The main rotor shaft of a model helicopter carries 3.7 N m at 1,558 rpm. From its lower end, a freewheel sleeve with an 8.03 mm bore covers the first 32.5 mm and is held by an M3 cross bolt at 3.5 mm. Bearings of 8 x 16 x 5 mm sit at 32.5 and 86.5 mm, and a collar with an M3 set screw stands on the upper one, up to 99.5 mm. Above that, control parts with 8 mm bores slide up and down. The rotor head takes the shaft from 153.5 mm up to a stop at 166.5 mm, with its own M3 cross bolt at 159.5 mm. A tip-over can bend it, so owners must be able to draw it out upward through the bearings. 10,000 a year, plus spares.

Parts slide on this shaft all the time, so I start from hardened shafting, cut to 166.5 mm. One bar serves two fits. Up to 99.5 mm it is ground to 8 mm for the bearings, as a push fit that lets the shaft be drawn out. Above that it is 7.96 mm, so the control parts slide with 0.04 mm of play.

Apart from that step of 0.02 mm there are no shoulders or grooves. A shoulder would stop it from passing the bearings, and a groove near the upper one would be the first place to bend. The collar and the sleeve hold it endwise instead.

Two 3.1 mm cross holes take the bolts. Torsion is 37 MPa in the plain shaft, and roughly four times that at a hole's edge, which hardened steel carries. At each bolt the torque is a shear of 3.7 / 0.008 = 460 N. Chamfers of 0.5 mm lead the ends into the bearings.

The part in OpenSCAD (millimetres):

```openscad
// Mast, upright along Z. Its lower end, from which the brief measures, lies at z = 156.5.

$fn = 96;

MAST_D = 8;
MAST_Z = [156.5, 323];
MAST_SLIDE_D = MAST_D - 0.04;
MAST_SLIDE_Z = 256;  // above the collar, swashplate and washout slide on it
SLEEVE_BOLT_Z = 160;
YOKE_BOLT_Z = 316;
AZIMUTH = 120;

// Each hole's height and its turn about Z from the Y axis.
mast_holes = [[SLEEVE_BOLT_Z, 0], [YOKE_BOLT_Z, AZIMUTH]];

module through(z, azimuth, d, length = 200) {
    translate([0, 0, z])
        rotate([90, 0, azimuth])
            cylinder(d = d, h = length, center = true);
}

module mast() {
    r = MAST_D / 2;
    slide = MAST_SLIDE_D / 2;
    z0 = MAST_Z[0];
    z1 = MAST_Z[1];

    difference() {
        rotate_extrude()
            polygon([
                [0, z0], [r - 0.5, z0], [r, z0 + 0.5], [r, MAST_SLIDE_Z],
                [slide, MAST_SLIDE_Z], [slide, z1 - 0.5], [slide - 0.5, z1], [0, z1]
            ]);
        for (hole = mast_holes)
            through(hole[0], hole[1], 3.1);
    }
}

mast();
```
